A spring cylinder balances a robot's arm. Its inner coil spring is 640 mm long when free and only 106 across, so it bows sideways under load. Give it something to stand straight on.

All heights are from the spring's seat on the cylinder's cover:
- the cover has a round boss, 69.8 across and 25 high;
- a 40 mm rod moves through the middle;
- the spring's inside is 84 across;
- it works between 460 and 297 long, at up to 3.2 kN;
- the piston above has a hub that comes down to 280 when the arm meets its end stop, two urethane buffers 40 thick, and 1 mm further for each mm that they yield.

The spring strokes at every lift, two shifts a day, and must not catch on an edge. It is greased and closed in. 600 a year.

The spring needs support from inside, where the only free room is between the 40 mm rod and the 84 mm coils. A plain tube fits there: 80 outside, 70 inside, cut from drawn S355 cylinder tube, which is sold with its bore honed to H8. The bore of common drawn tube varies by about 0.3 either way and might not pass over the boss. Nothing is machined but the ends.

It leaves 2 mm all round to the coils, so the spring slides freely but cannot bow further than that. The rod has 15 mm of room. The bore slips over the 69.8 boss with 0.2 of clearance and is bonded there, over a length of 25.

The length is 250. The piston's hub comes down to 280 as the arm meets its end stop, so 30 mm remain for the buffers to yield, three quarters of their thickness. A tube of 270 would leave 10, which is too little. At full speed the elbow moves at 1.7 m/s, and the robot's load of 400 kg alone brings 600 J; to stop it within 10 mm would take 60 kN on average. A hard hit can squeeze the buffers further than that, and then the hub would strike the longer tube and the spring cylinder would take the blow.

With the spring at its longest, 460, the free part above the tube is 210, or 2.2 times the coil's mean diameter, which is short enough to stand by itself.

Both outer ends have a 2 mm chamfer, so a moving coil rides over them.

The part in CadQuery (millimetres):

```python
"""Spring guide."""

import cadquery as cq

SPRING_GUIDE = (80, 70, 250)

guide = (
    cq.Workplane("XY")
    .circle(SPRING_GUIDE[0] / 2)
    .extrude(SPRING_GUIDE[2])
    .faces("<Z or >Z")
    .edges()
    .chamfer(2)
    .faces(">Z")
    .workplane()
    .hole(SPRING_GUIDE[1])
)

result = guide
```
